Design the ring that couples a nozzle to a fire monitor and can be tightened while the nozzle stands still. The nozzle ends in a 75.5 mm neck. From the neck's end face, a half-round race for 49 balls of 4.76 mm lies 6.2 mm forward on a 76 mm pitch circle, and the nozzle's shoulder 13.7 mm forward. A gasket, 65 × 81 × 4.8 mm, lies on the end face, where the monitor's male thread presses it (2.5 in NH, 77.9 mm, 7.5 threads an inch, calling for 19 mm of female thread). The balls can only go in once the ring is on the neck. At 10.3 bar the joint is pulled apart by up to 3.4 kN. Crews tighten it by gloved hand or spanner, outdoors. Yearly need: 500.

The ring is turned from 6061-T6 tube, milled and hard anodised. It is 90 mm across and 37 mm long, with a 76 mm bore that clears the neck by 0.5 mm, so only the balls bear. The water puts about 3,400 / 49 = 70 N on each. Tightening adds to that: a squeeze of 1 MPa on the gasket, over the 1,160 mm² that lies on the neck, is another 1,160 / 49 = 24 N, so about 94 N in all. They will still bed slightly into the aluminium race.

An M8 × 1 radial hole over the race lets the balls in and takes a plug afterwards. The metal outside the race is 4.55 mm thick.

Behind the thread, an 81 mm recess holds the gasket, since the thread's 78.35 mm major diameter is smaller. The same recess gives the threading tool room to run out.

Three lugs, 10 mm wide and reaching 106 mm across, give purchase to a hand or spanner. Their roots have 5.5 mm fillets, and the filling hole lies midway between two of them.

CAD program (FreeCAD, mm):

```python
"""Rear swivel. Z runs back from the ring's front face to the monitor; the neck's end face lies at z = 13.2."""

import FreeCAD as App
import Part
from FreeCAD import Vector

RACE_W = 4.9
PLUG_THREAD = (8, 1)
LUG_ANGLES = (60, 180, 300)
LUG_ROOT = 5.5
REAR = dict(d=90, length=37, thread=(78.35, 25.4 / 7.5), minor=73.95, thread_l=19, depth=23.8, seat=81, gasket=(65, 4.8),
            neck=76, bore=63, race=7, balls=49, lug_d=106, lug_w=10, lugs=(8, 35), angles=LUG_ANGLES)

Z = Vector(0, 0, 1)


def turned(corners, size):
    """A turned shape from half of its section, its outermost corners rounded."""
    points = [Vector(d / 2, 0, z) for d, z in corners]
    shape = Part.Face(Part.makePolygon(points + points[:1])).revolve(Vector(), Z, 360)
    r = max(p.x for p in points)
    return shape.makeFillet(size, [e for e in shape.Edges if isinstance(e.Curve, Part.Circle) and abs(e.Curve.Radius - r) < 1e-6])


def rims(shape, z):
    """Circular edges at height z, the smallest first."""
    edges = [e for e in shape.Edges if isinstance(e.Curve, Part.Circle) and abs(e.Curve.Center.z - z) < 1e-6]
    return sorted(edges, key=lambda e: e.Curve.Radius)


def race(s):
    return Part.makeTorus(s["neck"] / 2, RACE_W / 2, Vector(0, 0, s["race"]), Z, -180, 180, 360)


def swivel_outside(s):
    front, back = s["lugs"]
    return [(s["d"], 0), (s["d"], front), (s["lug_d"], front + 4), (s["lug_d"], back - 1), (s["d"], back), (s["d"], s["length"])]


def swivel_bore(s):
    seat, bottom, recess = gasket_recess(s)
    return [(s["neck"], 0), (s["neck"], bottom), (seat, bottom), (seat, recess), (s["thread"][0], recess), (s["thread"][0], s["length"])]


def gasket_recess(s):
    return s["seat"], s["length"] - s["depth"] - 1.2, s["length"] - s["thread_l"]


def lug_outline(s, length):
    r = s["d"] / 2 + 0.05  # the cutter stays just off the turned ring
    lug_l = s["lug_d"] - s["d"] + 2
    lug = Part.makeBox(lug_l, s["lug_w"], length, Vector(r - lug_l / 2, -s["lug_w"] / 2, 0))
    # the cylinder's seam is turned into the first lug
    ring = Part.makeCylinder(r, length).rotated(Vector(), Z, s["angles"][0])
    body = ring.multiFuse([lug.rotated(Vector(), Z, a) for a in s["angles"]]).removeSplitter()
    roots = [
        e for e in body.Edges
        if e.BoundBox.ZLength > length / 2 and (e.CenterOfMass.x ** 2 + e.CenterOfMass.y ** 2) ** 0.5 < r + 1
    ]
    return body.makeFillet(LUG_ROOT, roots)


s = REAR

swivel = turned(swivel_outside(s) + swivel_bore(s)[::-1], 2)
swivel = swivel.makeChamfer(0.5, rims(swivel, 0))
swivel = swivel.makeChamfer(0.5, rims(swivel, s["length"])[:1])
swivel = swivel.makeChamfer(1, rims(swivel, s["length"])[-1:])
swivel = swivel.common(lug_outline(s, s["length"])).cut(race(s))

plug_hole = Part.makeCylinder(PLUG_THREAD[0] / 2, s["d"] / 2, Vector(s["d"] / 4, 0, s["race"]), Vector(1, 0, 0))

result = swivel.cut(plug_hole)
Part.show(result)
```
